This part turns a piston's push into the closing of two gripper jaws. It moves along the gripper's axis between two ball bearings, 13 mm across and 5 mm wide, one on each jaw's tail.

Datum: the line joining the jaw pivots, which lie 6.5 mm either side of the axis. Bearing centres:
- Jaws open: 17.2 mm behind, 6.8 mm off the axis.
- Jaws closed: 16.5 mm behind, 11.5 mm off the axis.

The piston gives 121 N and may travel 12 mm at most. Each jaw needs 1.92 N·m closed and 1.77 N·m open, before friction. With the air off, the jaws' spring gives 0.31 N·m closed and 0.15 N·m open per jaw and has to push everything back.

It is fixed for good in an acetal piston with a 6 mm socket, 14 mm deep. The bore around it is 16 mm at its narrowest. Grease is allowed, and five million strokes are wanted. Quantity: 500 a year.

A round cone needs no guard against turning, and 30° a side meets both torque figures. Closed it gives 121/2 × (16.5/tan 30° + 5) = 2.02 N·m, open 1.82 N·m, for 9 mm of travel. It also lets the spring return the piston with 18 N closed and 10 N open, before friction.

The bearings touch between 1.1 and 5.9 mm from the axis. The cone therefore runs from a 1 mm tip to 13 mm, with about 1 mm of travel spare at each end.

Contact is at points, so the stress is high and wear has to be tested. I use 100Cr6, turned soft, hardened through and ground, and run it greased.

The 6.08 mm spigot is knurled and pressed two diameters deep into the acetal. A 15° lead starts it straight. A 5.5 mm neck behind the shoulder gives the knurl its run-out, with a 0.5 mm radius in the corner.

The model, in CadQuery:

```python
"""Cone.

z = 0 is the shoulder that seats on the piston, 31.3 mm behind the line of the jaw pivots when the jaws are open.
The tip points to -z, towards the pivots.
"""

import math
import cadquery as cq

LEAD_ANGLE = 15  # leads the spigot into the piston's socket
CONE_ANGLE = 30  # a side, greased; gives the rated grip, and is steep enough for the spring to return the piston
CONE_D, CONE_TIP_D, CONE_LAND = 13, 1, 1.5
SPIGOT_D, SPIGOT_L, SPIGOT_LEAD = 6.08, 12, 1  # knurled, and pressed two diameters deep into the piston
NECK_D, NECK_W, NECK_R = 5.5, 1, 0.5  # run-out for the knurl
CONE_L = CONE_LAND + (CONE_D - CONE_TIP_D) / 2 / math.tan(math.radians(CONE_ANGLE))

lead_d = SPIGOT_D - 2 * SPIGOT_LEAD * math.tan(math.radians(LEAD_ANGLE))
cone = (
    cq.Workplane("XZ")
    .moveTo(0, -CONE_L)
    .lineTo(CONE_TIP_D / 2, -CONE_L)
    .lineTo(CONE_D / 2, -CONE_LAND)
    .lineTo(CONE_D / 2, 0)
    .lineTo(NECK_D / 2 + NECK_R, 0)
    .tangentArcPoint((NECK_D / 2, NECK_R), relative=False)
    .lineTo(NECK_D / 2, NECK_W)
    .lineTo(SPIGOT_D / 2, NECK_W + SPIGOT_LEAD)
    .lineTo(SPIGOT_D / 2, SPIGOT_L - SPIGOT_LEAD)
    .lineTo(lead_d / 2, SPIGOT_L)
    .lineTo(0, SPIGOT_L)
    .close()
    .revolve(360, (0, 0, 0), (0, 1, 0))
)

result = cone
```
